An induction coil hangs on two soft copper stems under a robot's output transformer. Design the bracket that carries the coil, so that a knock doesn't bend the stems.

Measure from the stems' centre plane and the transformer's face. The stems are 8 mm tubes, 14 mm apart. The transformer has M6 threads at 72 and 88 mm. The coil's core is a disc whose back lies 265.6 mm from the transformer, with M5 threads at 68 and 86 mm. A laser looks past at 110 mm and needs 12 mm all round, from its window on, which is 146 mm from the transformer. Its bracket stands on the transformer from 102 mm outward. Hoods over the terminals reach 31 mm out and 44.5 mm high.

A collision switch limits the sideways force at the coil, 280 mm from the transformer, to 300 N, and a head-on push on the coil's middle, 110 mm out, to 1.5 kN. The field is 25 kHz, so metal would heat up. Red-hot plate passes 5 mm beyond the core. Five a year.

Metal is out in a 25 kHz field, so the bracket is a single piece of phenolic laminate, routed from 25.4 mm plate. The layers of the sheet run along the post and carry the bending.

The foot starts 32 mm out, 1 mm clear of the hoods, and ends at 100 mm, 2 mm short of the laser's bracket. Above them the post steps back to 4.2 mm from the stems' plane, right beside the tubes, and is 36 mm wide. A toe, 26 mm thick, takes the core's two screws and ends at 95 mm, short of the laser's path.

The post is slimmest beside the hoods' top edge, about 25 × 25 mm. There 300 N × 235 mm gives 27 MPa. At the foot's first screw hole, 300 N × 266 mm on 19 × 28 mm gives 32 MPa. A head-on push is the hardest: 1500 N × 66 mm bends the slimmest section with 38 MPa, and the thrust adds 2. All are well under what the laminate bears when cool. The front edge slopes into the foot to spread that load.

Heat is the doubt. The core shields the toe, but phenolic chars long before steel glows, so the toe's temperature has to be measured on the first trials.

The model, in CadQuery:

```python
"""Coil support. x counts from the stems' centre plane, but z from the robot's tool flange: the transformer's face lies at z = 175.4 (FOOT_Z)."""

import cadquery as cq

COIL_OUT = 455  # tool flange to the coil's face
CLEARANCE = {3: 3.4, 4: 4.5, 5: 5.5, 6: 6.6, 8: 9, 10: 11, 12: 13.5, 16: 17.5, 20: 22}
PLATE = 12.7
THICK_PLATE = 25.4

MOUNT_HEIGHT = 50
ADAPTER = (196, 116, 100)
TERMINAL = (56, 30, 36)
COIL_TUBE = 8
COIL_BEND = 16
CORE_THICK = 14
CORE_SCREWS = [(68, 0), (86, 0)]
SUPPORT_WIDTH, SUPPORT_FOOT, SUPPORT_TOE, SUPPORT_SCREWS = 36, (32, 100, 28), (95, 26), [(72, 0), (88, 0)]  # foot: from, to, height; toe: reach, height


def top(z):
    return cq.Workplane("XY", origin=(0, 0, z))


TOOL_Z = 2 * PLATE + MOUNT_HEIGHT  # where the transformer (ADAPTER) stands
FOOT_Z, TOE_Z, STEM_BACK = TOOL_Z + ADAPTER[2], COIL_OUT - CORE_THICK, COIL_TUBE / 2 + 0.2
FOOT_FACE = top(FOOT_Z + SUPPORT_FOOT[2])


def support_outline():
    """The corners as (x, z); a third number rounds that corner."""
    (heel, tip, height), (reach, toe), front, over = SUPPORT_FOOT, SUPPORT_TOE, STEM_BACK + SUPPORT_WIDTH, FOOT_Z + TERMINAL[2] + 9
    return [(heel, FOOT_Z), (tip, FOOT_Z), (tip, FOOT_Z + height), (60, FOOT_Z + height, 6), (front, FOOT_Z + 130, 100), (front, TOE_Z - toe, 8), (reach, TOE_Z - toe),
            (reach, TOE_Z), (STEM_BACK, TOE_Z, COIL_BEND), (STEM_BACK, over), (heel, over, 7)]


support = (
    cq.Workplane("XZ")
    .polyline([p[:2] for p in support_outline()])
    .close()
    .extrude(THICK_PLATE / 2, both=True)
)
for x, z, radius in [p for p in support_outline() if len(p) > 2]:
    support = support.edges("|Y").edges(cq.selectors.NearestToPointSelector((x, 0, z))).fillet(radius)

support = (
    support
    .copyWorkplane(FOOT_FACE)
    .pushPoints(SUPPORT_SCREWS)
    .hole(CLEARANCE[6], SUPPORT_FOOT[2] + 1)
    .copyWorkplane(top(TOE_Z))
    .pushPoints(CORE_SCREWS)
    .hole(CLEARANCE[5], SUPPORT_TOE[1] + 1)
)

result = support
```
